Two lead batteries stand side by side in a cart's steel tray. They slide in along y; this part keeps them from moving along x.

- Each battery weighs 6.3 kg and is 181 mm wide in y. As sold, its length in x varies by ±2 mm.
- Datum: the batteries' nominal end face at the tray floor, midway across the tray. The batteries meet 3.5 mm from that middle.
- Two M4 weld studs, 12 mm long with a 5.5 mm root flange, stand in the floor 16 mm in front of that face, at y = ±100 mm.
- The terminals stick out of the same face, from 52 mm above the floor.
- A bump of 2 g pushes with about 250 N.
- One per cart, 40 a year.

The stop has to follow the battery's length, so it is an angle with slots. It is cut from 2 mm S235, folded once and powder coated.

The upright is 300 mm long and bears on about 150 mm of each battery. At 30 mm high it stays 22 mm below the terminals. A push of 250 N at its top edge bends the fold with 7.5 Nm, or 38 MPa.

The foot has two slots, 13 × 6 mm, along x. Round the studs' root flanges they allow 3.75 mm each way, more than the 2 mm asked, so the stop is pushed against the batteries and then tightened. Flange nuts bridge the slots. The push is held by friction alone: two nuts at about 1.8 kN give roughly 540 N.

The part in FreeCAD (millimetres):

```python
"""Battery stop."""

import math

import FreeCAD as App
import Part
from FreeCAD import Vector

TRAY_X = 150
TRAY_T = 2
BATTERY = (167, 181, 77)  # as sold, within 2 each way: foam pads and the stop's slots take that up
BATTERY_PLAY = 0.25
BATTERY_STOP_L = 300
BATTERY_STOP_H = 30
BATTERY_STOP_SLOT = 13
BATTERY_STOP_X = -TRAY_X + TRAY_T + BATTERY_PLAY + BATTERY[0]
BATTERY_STOP_SCREWS = [(BATTERY_STOP_X + 16, y) for y in (-100, 100)]
BRACKET_T = 2
BRACKET_FOOT = 26
STUD_HOLE = 6


def strip(height, foot, t, y):
    """The section of a bent sheet, with an inside radius of 1.5 thicknesses."""
    inner = 1.5 * t
    outer = inner + t
    c = outer  # the bend's centre, in x and z
    k = math.sqrt(0.5)
    edges = [
        Part.LineSegment(Vector(0, y, height), Vector(0, y, c)),
        Part.Arc(Vector(0, y, c), Vector(c - k * outer, y, c - k * outer), Vector(c, y, 0)),
        Part.LineSegment(Vector(c, y, 0), Vector(foot, y, 0)),
        Part.LineSegment(Vector(foot, y, 0), Vector(foot, y, t)),
        Part.LineSegment(Vector(foot, y, t), Vector(c, y, t)),
        Part.Arc(Vector(c, y, t), Vector(c - k * inner, y, c - k * inner), Vector(t, y, c)),
        Part.LineSegment(Vector(t, y, c), Vector(t, y, height)),
        Part.LineSegment(Vector(t, y, height), Vector(0, y, height)),
    ]
    return Part.Face(Part.Wire([e.toShape() for e in edges]))


def battery_stop_slots():
    r = STUD_HOLE / 2
    h = BATTERY_STOP_SLOT / 2 - r
    slots = []
    for screw_x, y in BATTERY_STOP_SCREWS:
        x = screw_x - BATTERY_STOP_X
        edges = [
            Part.LineSegment(Vector(x - h, y - r, 0), Vector(x + h, y - r, 0)),
            Part.Arc(Vector(x + h, y - r, 0), Vector(x + h + r, y, 0), Vector(x + h, y + r, 0)),
            Part.LineSegment(Vector(x + h, y + r, 0), Vector(x - h, y + r, 0)),
            Part.Arc(Vector(x - h, y + r, 0), Vector(x - h - r, y, 0), Vector(x - h, y - r, 0)),
        ]
        slots.append(Part.Face(Part.Wire([e.toShape() for e in edges])))
    return slots


stop = strip(BATTERY_STOP_H, BRACKET_FOOT, BRACKET_T, -BATTERY_STOP_L / 2).extrude(Vector(0, BATTERY_STOP_L, 0))
for slot in battery_stop_slots():
    stop = stop.cut(slot.extrude(Vector(0, 0, BRACKET_T)))

result = stop
Part.show(result)
```
